- Closes the battery bay of a toy's remote control. It may open only with a tool, and its screw must stay with it.
- Datum: the remote's outer face, at the middle of the bay's lower edge; heights run up from that edge, depths inward.
- Recess: 56.3 wide and 1.4 deep, from 0.15 below the edge to height 30.25; its upper corners are cut off by about 2.5 x 3.2.
- Above it, at height 32.6, a round-ended pocket, 5.9 wide and 2.6 deep, leads to an M2 insert at depth 6.2.
- Behind the lower edge are two slots, 6.4 wide, 15 to each side. They start at depth 1.4 and reach 2.6 below the edge.
- Screw: head 3.5 x 1.3, then a neck 1.45 across and 5 long, then 3 of M2 thread.
- AA cells begin at depth 1.8.
- Load: 67 N outward. 100,000 a year.

One screw is enough if the other edge hooks in. Two tabs, 6 wide and 1.1 thick, reach 1.4 under the bay's edge, and the door swings shut on them. If half of the 67 N falls on the tabs, each takes 17 N. At the root that is 17 x 1.4 / 1.21 = 20 MPa, about half of what ABS bears.

The plate is 1.4 thick, flush with the case, and has 0.15 of play all round. It leaves the cells 0.4.

At the screw an ear thickens the door to 2.6. The head is sunk 1.4, which leaves 1.2 of plastic under it. The eye through the ear is 1.7 across: smaller than the M2 thread, larger than the neck. The screw is wound through once at assembly. After that its neck turns freely, and the thread can't slip back out, so no retaining washer is needed.

The piece draws straight from a plain two-part mould.

CAD program (CadQuery, mm):

```python
"""Battery door, in the remote's axes: the brief's datum lies at x = 0, y = -15.3, z = -18; y runs up and z inward."""

import cadquery as cq

REMOTE_BACK = 18.0
BAY_SIZE = (54.6, 29.4)
BAY_Y = -0.6
DOOR_T = 1.4
DOOR_SCREW_Y = 17.3
DOOR_HEAD = (3.5, 1.3)
DOOR_EYE_D = 1.7
DOOR_EAR_D = 5.6
DOOR_EAR_T = 2.6

BAY_BOTTOM = BAY_Y - BAY_SIZE[1] / 2
BAY_TOP = BAY_Y + BAY_SIZE[1] / 2


def both(half):
    """A symmetric outline from the corners of one half."""
    return [*half, *((-x, y) for x, y in reversed(half))]


DOOR = both([(BAY_SIZE[0] / 2 + 0.7, BAY_BOTTOM), (BAY_SIZE[0] / 2 + 0.7, BAY_TOP - 2.5), (BAY_SIZE[0] / 2 - 1.8, BAY_TOP + 0.7)])


def make_ear(thickness):
    """The round-ended screw ear, raised from the back of the door."""
    r = DOOR_EAR_D / 2
    return (
        cq.Workplane("XY", origin=(0, 0, -REMOTE_BACK))
        .moveTo(-r, BAY_TOP - 0.6)
        .lineTo(r, BAY_TOP - 0.6)
        .lineTo(r, DOOR_SCREW_Y)
        .threePointArc((0, DOOR_SCREW_Y + r), (-r, DOOR_SCREW_Y))
        .close()
        .extrude(thickness)
    )


def make_battery_door():
    back, seat = -REMOTE_BACK, DOOR_T - REMOTE_BACK
    # Plate, with the ear blended into its top edge
    door = (
        cq.Workplane("XY", origin=(0, 0, back))
        .polyline(DOOR)
        .close()
        .extrude(DOOR_T)
        .edges("|Z")
        .fillet(1)
        .union(make_ear(DOOR_T))
    )
    root_y = BAY_TOP + 0.7
    door = (
        door.edges("|Z")
        .edges(cq.selectors.BoxSelector((-DOOR_EAR_D, root_y - 0.1, back), (DOOR_EAR_D, root_y + 0.1, seat)))
        .fillet(0.5)
    )
    # Tabs along the bottom edge
    tabs = (
        cq.Workplane("XY", origin=(0, BAY_BOTTOM + 0.2, seat))
        .pushPoints([(-15, 0), (15, 0)])
        .rect(6, 3.2)
        .extrude(1.1)
    )
    door = door.union(tabs).union(make_ear(DOOR_EAR_T))
    # Screw hole, its head sunk from the back
    return (
        door.faces("<Z")
        .workplane(origin=(0, DOOR_SCREW_Y, back))
        .cboreHole(DOOR_EYE_D, DOOR_HEAD[0] + 0.25, DOOR_HEAD[1] + 0.1)
    )


result = make_battery_door()
```
